Body of an RJ45 keystone jack. It sits in a panel, guides the plug and holds the contact unit. Datum: centre of the 14.5x16.0 mm front face; y rearward, z up.

- Panel: opening 14.7x19.3, 1.5 thick. Fitted from behind by hand; one finger (25 N) frees it.
- Port, IEC 60603-7: 11.9x6.8, floor z -4.0; tab slot 6.3 wide to z -5.95, 4.06 to z -6.95; catches end at y 2.4; plug stops at y 8.5. Pull 75 N.
- Board: 14.7x15.6, front at y 14.9, corners free.
- Spring carrier: runners x ±4.4 to ±5.7, z 4.0 to 7.0, reaching y 6.0; comb 8.6 wide, z -1.9 to 1.4, reaching y 10.9.
- Springs: x ±3.9, z up to 6.5, reaching y 2.8.
- Rear block: flange 17.0x18.2 at y 20.5; spigot 14.8x15.8; side hooks 6.6 high, barbs reaching x ±7.85, catching at y 17.1.
- V-0, -10 to 60 °C; 2,000,000 yearly.

The panel needs one rigid hold and one that bends. A fixed catch below, 1.5 mm deep, hooks over the lower edge. Above, a latch 12.2 mm wide and 1.0 thick carries a 0.8 mm lip, 8.5 mm ahead of its root. The shoulders stand 1.7 mm behind both, for the 1.5 mm panel.

PC-ABS V-0 is tough enough for the latch and moulds cheaply in one piece. The port and the rear rooms are drawn along y with 0.5° of draft, so the port's mouth is opened by 0.1 mm. The backs of the plug's catches are formed from the rear. Slides make the side windows, the space under the latch and the back of the fixed catch.

Four corner posts seat the board at y 14.9. Rails beside the springs guide the carrier's runners under the roof. The windows are 7.0 mm high and end at y 17.1, where the hooks catch. The two plug catches bear 75 N at about 35 MPa; a skewed pull needs a test.

CAD program (CadQuery, mm):

```python
"""Housing."""

from math import radians, tan

import cadquery as cq

DRAFT = 0.5
SLOPE = tan(radians(DRAFT))
EDGE_R, BREAK_R = 0.3, 0.2
PLAY = 0.1
NOSE_W, NOSE_H, NOSE_L = 14.5, 16.0, 9.7  # keystone face
BODY_W, BODY_H, SHOULDER_R = 17.0, 18.2, 0.5
STEP_Y, PARTING_Y, SEAM_Y = 13.3, 17.7, 20.5
WALL, BAY_W, BAY_H = 1.0, 15.0, 16.0
PANEL_Y = 8.0  # a keystone panel, 1.5 thick, lies between here and the shoulders
CATCH_W, CATCH_L, CATCH_H, CATCH_LAND = 10.0, 2.8, 1.5, 0.6  # fixed keystone catch underneath
AXIS_Z = NOSE_H / 2 + CATCH_H
NOTCH_Z, NOTCH_H, NOTCH_L, NOTCH_DEEP, NOTCH_R = 3.3, 2.6, 1.6, 0.7, 0.6
WINDOW_Y, WINDOW_L, WINDOW_H = 15.4, 1.7, 7.0
LABEL_W, LABEL_H, LABEL_Z, LABEL_DEEP = 12.0, 3.6, 5.4, 0.2
BADGE, BADGE_AT, BADGE_DEEP = 2.0, (5.7, -6.3), 0.1
LATCH_W, LATCH_T, LATCH_Z, LATCH_RISE = 12.2, 1.0, 10.45, 0.1
ROOT_Y, ROOT_R = 16.5, 0.6
TIP_Y, TIP_Z, TIP_T, TIP_R = 5.2, 10.0, 0.55, 1.3
LIP_Z, LIP_LAND, LIP_R = 12.35, 0.7, 1.3
DENT_X, DENT_W, DENT_Y, DENT_Z = 3.2, 4.3, 7.1, 11.35
PORT_W, PORT_H, PORT_FLOOR = 11.9, 6.8, -4.0
TAB_W, TAB_FLOOR, KEY_W, KEY_Z, KEY_L = 6.3, -6.95, 4.06, -5.95, 2.4
STOP_Y, STOP_H, PORT_L = 8.5, 1.2, 11.6
SILL, SILL_L = 0.25, 1.8  # the bevel of the tab slot's floor is shortened so that its edge fills
MOUTH = 0.05  # each side, taken up by the draft
BAY_Y = PORT_L + WALL
POCKET_W, POCKET_Y, RAIL_GAP = 11.6, 1.4, 8.8  # room of the springs and their carrier
RAIL_Z, ROOF_Z = PORT_FLOOR + PORT_H + WALL, NOSE_H / 2 - WALL
CORING, CORING_AT = 2.0, (5.2, -6.0)
SEAT_W, SEAT_H = 1.2, 2.4  # corner posts under the board
BAR_L = 3.0
LEDGE_L = 0.8
STUD_L = 0.2
BOARD_T = 1.6
BOARD_BACK = SEAM_Y - BAR_L - LEDGE_L - STUD_L
BOARD_Y = BOARD_BACK - BOARD_T
CARRIER_FOOT = -1.9


def across(y):
    """The plane square to the plug's axis, facing forward; its coordinates are x and z."""
    return cq.Workplane("XZ", origin=(0, y, 0))


def drafted(start, end, width, low, high, x=0):
    """A prism along y that narrows by the draft from start to end."""
    return (
        across(start)
        .center(x, (low + high) / 2)
        .rect(width, high - low)
        .extrude(start - end, taper=DRAFT)
    )


def shell():
    """The housing's outside: body, shoulders and nose, all drafted from the parting plane."""
    grow = (2 * PARTING_Y - NOSE_L) * SLOPE  # the nose has the keystone sizes at half its length
    outline = cq.Sketch().rect(BODY_W, BODY_H).vertices().fillet(EDGE_R)
    front = across(PARTING_Y).placeSketch(outline).extrude(PARTING_Y - STEP_Y, taper=DRAFT)
    rear = across(PARTING_Y).placeSketch(outline).extrude(PARTING_Y - SEAM_Y, taper=DRAFT)
    body = front.union(rear).edges("<Y or >Y").fillet(BREAK_R)

    shoulders = (
        drafted(PARTING_Y, NOSE_L, BODY_W, -(NOSE_H + grow) / 2, (NOSE_H + grow) / 2)
        .edges("<Y and |Z")
        .fillet(SHOULDER_R)
        .edges()
        .filter(lambda e: abs(e.Center().z) > 1 and e.Center().y < PARTING_Y - PLAY)
        .fillet(EDGE_R)
    )

    face = cq.Sketch().rect(NOSE_W + grow, NOSE_H + grow).vertices().fillet(EDGE_R + grow / 2)
    nose = (
        across(PARTING_Y)
        .placeSketch(face)
        .extrude(PARTING_Y, taper=DRAFT)
        .edges("<Y")
        .fillet(BREAK_R)
    )
    return body.union(shoulders).union(nose)


def latch():
    """The cantilever on the roof: root, leaf, and a lip with a ramp and two dents."""
    top, foot, heel, toe = LATCH_Z + LATCH_T, BODY_H / 2 - PLAY / 4, PARTING_Y + 2 * ROOT_R, ROOT_Y - 2 * ROOT_R
    part = (
        cq.Workplane("YZ")
        .polyline([
            (heel, NOSE_H / 2), (heel, foot), (PARTING_Y, foot), (PARTING_Y, top), (PANEL_Y, top + LATCH_RISE), (PANEL_Y, LIP_Z),
            (PANEL_Y - LIP_LAND, LIP_Z), (TIP_Y, TIP_Z + TIP_T), (TIP_Y, TIP_Z), (PANEL_Y, LATCH_Z + LATCH_RISE), (ROOT_Y, LATCH_Z),
            (ROOT_Y, foot), (toe, foot), (toe, NOSE_H / 2),
        ])
        .close()
        .extrude(LATCH_W, both=True)
    )
    for corner, radius in (((PARTING_Y, top), ROOT_R + LATCH_T), ((ROOT_Y, LATCH_Z), ROOT_R), ((PARTING_Y, foot), ROOT_R), ((ROOT_Y, foot), ROOT_R),
                           ((PANEL_Y - LIP_LAND, LIP_Z), LIP_R), ((PANEL_Y, LIP_Z), BREAK_R), ((PANEL_Y, LATCH_Z + LATCH_RISE), LATCH_W / 2)):
        part = part.edges(cq.selectors.NearestToPointSelector((0, *corner))).fillet(radius)

    tip = LATCH_W / 2 - (heel - TIP_Y) * SLOPE
    plan = (
        cq.Workplane("XY")
        .polyline([(tip, TIP_Y), (LATCH_W / 2, heel), (-LATCH_W / 2, heel), (-tip, TIP_Y)])
        .close()
        .extrude(2 * LIP_Z)
        .edges("<Y and |Z")
        .fillet(TIP_R)
    )
    part = (
        part.intersect(plan)
        .edges("not |Z")
        .filter(lambda e: abs(e.Center().x) > LATCH_W / 2 - TIP_R and e.Center().z > BODY_H / 2)
        .fillet(BREAK_R)
    )
    dents = (
        across(DENT_Y)
        .pushPoints([(-DENT_X, DENT_Z + DENT_W / 2), (DENT_X, DENT_Z + DENT_W / 2)])
        .rect(DENT_W, DENT_W)
        .extrude(DENT_Y)
        .edges("|Y")
        .fillet(BREAK_R)
    )
    return part.cut(dents)


def port():
    """The room of the RJ45 plug, with its tab slot, between the stops of its body."""
    stops = cq.Workplane("XY", origin=(0, STOP_Y, PORT_FLOOR + STOP_H - NOSE_H)).box(
        NOSE_W, PORT_L, NOSE_H, centered=(True, False, False)
    )
    key = (
        cq.Workplane("YZ")
        .polyline([(0, -NOSE_H / 2 + SILL), (SILL_L, TAB_FLOOR), (KEY_L, TAB_FLOOR), (KEY_L, 0), (0, 0)])
        .close()
        .extrude(KEY_W / 2, both=True)
    )
    return (
        drafted(0, PORT_L, PORT_W + 2 * MOUTH, PORT_FLOOR - MOUTH, PORT_FLOOR + PORT_H + MOUTH)
        .cut(stops)
        .union(drafted(0, PORT_L, TAB_W + 2 * MOUTH, KEY_Z, 0))
        .union(key)
    )


def bay():
    """The housing's rooms that open to the rear."""
    room = drafted(SEAM_Y, STEP_Y + WALL, BAY_W, -BAY_H / 2, BAY_H / 2).union(
        drafted(STEP_Y + WALL, BAY_Y, BAY_W - 2 * PLAY, TAB_FLOOR - BAY_Y * SLOPE, ROOF_Z + PLAY / 2)
    )
    grow = 2 * (BOARD_Y - BAY_Y) * SLOPE
    posts = (  # posts that seat the board
        across(BAY_Y)
        .rarray(BAY_W, BAY_H, 2, 2)
        .rect(2 * SEAT_W + grow, 2 * SEAT_H + grow)
        .extrude(BAY_Y - BOARD_Y, taper=DRAFT)
    )
    room = (
        room.cut(posts)
        .union(drafted(BAY_Y, POCKET_Y, POCKET_W, RAIL_Z, ROOF_Z))  # over the rails that guide plug and carrier
        .union(drafted(BAY_Y, KEY_L, RAIL_GAP, PORT_FLOOR + PORT_H + MOUTH - BAY_Y * SLOPE, ROOF_Z))
        .union(drafted(BAY_Y, KEY_L, TAB_W + 2 * MOUTH, TAB_FLOOR - (BAY_Y - KEY_L) * SLOPE, KEY_Z + BAY_Y * SLOPE))  # behind the plug's catches
    )
    for side in (-1, 1):
        room = room.union(
            drafted(BAY_Y, POCKET_Y, CORING, CORING_AT[1] - CORING / 2, CORING_AT[1] + CORING / 2, side * CORING_AT[0])
        )
    return room.union(drafted(BAY_Y, PORT_L - WALL, RAIL_GAP + PLAY, CARRIER_FOOT - 2 * PLAY, RAIL_Z))  # for the carrier's comb


catch = (  # fixed catch
    cq.Workplane("YZ")
    .polyline([(PANEL_Y, -NOSE_H / 2 + PLAY), (PANEL_Y - CATCH_L, -NOSE_H / 2 + PLAY),
               (PANEL_Y - CATCH_LAND, -AXIS_Z), (PANEL_Y, -AXIS_Z)])
    .close()
    .extrude(CATCH_W / 2, both=True)
)
windows = (  # windows for the block's hooks
    cq.Workplane("YZ")
    .center(WINDOW_Y + WINDOW_L / 2, 0)
    .rect(WINDOW_L, WINDOW_H)
    .extrude(BODY_W, both=True)
)
housing = shell().union(latch()).union(catch).cut(port()).cut(bay()).cut(windows)

for side in (-1, 1):  # notches in the shoulders
    notches = (
        cq.Workplane("YZ", origin=(side * (BODY_W / 2 - NOTCH_DEEP), 0, 0))
        .pushPoints([(NOSE_L, -NOTCH_Z), (NOSE_L, NOTCH_Z)])
        .rect(2 * NOTCH_L, NOTCH_H)
        .extrude(side * WALL)
        .edges("|X")
        .fillet(NOTCH_R)
    )
    housing = housing.cut(notches)

fields = ((0, LABEL_Z), LABEL_W, LABEL_H, LABEL_DEEP), (BADGE_AT, BADGE, BADGE, BADGE_DEEP)
for at, width, height, deep in fields:  # sunk fields on the face
    housing = housing.cut(across(deep).center(*at).rect(width, height).extrude(deep))

result = housing
```
